This canister holds a filter cartridge, 51 mm across and 136 mm long, in the gas train of an ozone exposure chamber; users draw the cartridge out at the rear, so the gas there must pass through the side. Measured from the rear end, a PVC plate with a 58.1 mm hole, 10 mm deep, holds that end, a PVC stub of 20 mm outside and at most 14 mm inside joins the side at 30 mm, and the rear cap reaches 42 mm in, while the front cap reaches 12 mm into the other end. Both caps have an M54 x 1.5 thread and a 2 mm O-ring on a 51.6 mm groove floor, 1.75 mm inside the end; neighbouring canisters lie 75 mm apart, pressure is a few hundred pascals, the gas carries up to 8 ppm of ozone, and 360 are needed a year.

Cartridge and caps add up to 42 + 136 + 12 = 190 mm of length. PVC withstands the ozone and can be cemented to plate and stub, and pipe is most of the shape already, so I turn a length of it, 60 mm outside and 52 mm inside.

Each end has a smooth 55 mm seat, 4 mm deep, ahead of the thread. It squeezes the O-ring from 2 to 1.7 mm, or 15%, and a small taper leads the ring in. At the rear the outside is turned to 58 mm for 10 mm, and the shoulder stops the canister at its depth in the plate.

The side port is a blind socket of 20.1 mm, milled to a flat floor 27 mm from the axis. That leaves a 1 mm ledge outside the bore, so neither the stub nor its cement can stand in the cartridge's way. A 14 mm hole carries the gas on through this one wall.

The part in FreeCAD (millimetres):

```python
"""Ported canister. Gas passes through its side, behind the cartridge, so that its rear cap carries no hose.

The origin is on the axis at mid-length; the rear end is at z = 95, and the side port faces +X.
"""

import FreeCAD as App
import Part
from FreeCAD import Vector

X = Vector(1, 0, 0)
RUN_OUT = 3  # the thread's core is bored this much deeper than the thread
CAN_D = 60
CAN_BORE = 52
CAN_L = 160
CAN_THREAD, CAN_CORE, CAN_MOUTH, CAN_MOUTH_L, CAN_THREAD_L, CAN_LEAD = (54, 1.5), 52.4, 55, 4, 15, (0.4, 0.7)
CAN_PLAY = 0.1
SPIGOT_D, SPIGOT_L, SPIGOT_LEAD = 58, 10, 0.3  # a turned end, whose shoulder stops on the head plate
SIDE_PORT = 20
SIDE_PORT_BORE = 14
SIDE_PORT_BACK = 30
SOCKET_FLOOR = CAN_BORE / 2 + 1
PORTED_L = CAN_L + SIDE_PORT_BACK


def spigot_outline(length):
    """Half section of a canister's rear end, from its face to its shoulder."""
    end = length / 2
    return [(SPIGOT_D / 2 - SPIGOT_LEAD, end), (SPIGOT_D / 2, end - 2 * SPIGOT_LEAD), (SPIGOT_D / 2, end - SPIGOT_L), (CAN_D / 2, end - SPIGOT_L)]


def canister_tube(length):
    end = length / 2
    # lead-in, seal seat and thread at each end
    mouth = [(CAN_MOUTH / 2 + CAN_LEAD[0], end), (CAN_MOUTH / 2, end - CAN_LEAD[1]), (CAN_MOUTH / 2, end - CAN_MOUTH_L),
             (CAN_THREAD[0] / 2, end - CAN_MOUTH_L), (CAN_THREAD[0] / 2, end - CAN_THREAD_L), (CAN_CORE / 2, end - CAN_THREAD_L),
             (CAN_CORE / 2, end - CAN_THREAD_L - RUN_OUT), (CAN_BORE / 2, end - CAN_THREAD_L - RUN_OUT)]
    outline = spigot_outline(length) + [(CAN_D / 2, -end)] + [(r, -z) for r, z in mouth] + mouth[::-1]
    points = [Vector(r, 0, z) for r, z in outline]
    section = Part.Face(Part.makePolygon(points + points[:1]))
    turned = section.revolve(Vector(0, 0, 0), Vector(0, 0, 1), 360)
    return Part.Solid(turned.Shells[0])


def side_port():
    return Vector(CAN_D / 2, 0, PORTED_L / 2 - SIDE_PORT_BACK)


canister = canister_tube(PORTED_L)
socket_depth = CAN_D / 2 - SOCKET_FLOOR
bore = Part.makeCylinder(SIDE_PORT_BORE / 2, CAN_D / 4, side_port(), -X)
socket = Part.makeCylinder((SIDE_PORT + CAN_PLAY) / 2, 2 * socket_depth, side_port() - X * socket_depth, X)

result = canister.cut(bore.fuse(socket)).removeSplitter()
Part.show(result)
```
